The far end of a switch rotor needs a bearing inside a sealed stainless gas tank. Nobody can reach it again once the tank is closed, so no grease and no loose fasteners.

Measure from the inner face of the tank's back, which is 5 mm stainless sheet. The rotor is of glass-fibre laminate, level, and square to that face. Its journal is 19.8 in diameter and 20 long, and ends 5.5 from the face. Behind the journal the rotor is 25 square, so a shoulder faces you at 25.5.

Rotor and knives weigh about 2 kg. They turn through 120° and back, quickly but seldom. 120 a year.

With no grease and no fasteners allowed, the simplest answer is a plain bore in a block welded to the tank's back. Stainless 304 welds to the sheet and does not rust; the laminate journal runs dry in it.

The weight is only about 20 N for the whole rotor, on a journal area of 19.8 x 19.5 mm. Even a knock of 400 N as the knives stop would be about 1 N/mm², so no bush is needed.

The block is 25 thick and leaves 0.5 before the rotor's shoulder. Its bore is reamed to 20, a clearance of 0.2, and goes right through, so that the journal engages over 19.5.

The block is sawn from 40 x 25 flat bar, with 10 mm of metal above and below the bore. At 80 long it spreads the weld over the thin sheet and stiffens it.

The model, in CadQuery:

```python
"""Bearing block."""

import cadquery as cq

ROTOR_JOURNAL = 20
BEARING_BAR_W = 40
BEARING_BAR_T = 25

places = [0]

result = (
    cq.Workplane("XY")
    .box(
        places[-1] - places[0] + 2 * BEARING_BAR_W,
        BEARING_BAR_W,
        BEARING_BAR_T,
        centered=(True, True, False),
    )
    .faces(">Z")
    .workplane(origin=(0, 0, 0))
    .pushPoints([(x, 0) for x in places])
    .hole(ROTOR_JOURNAL)
)
```
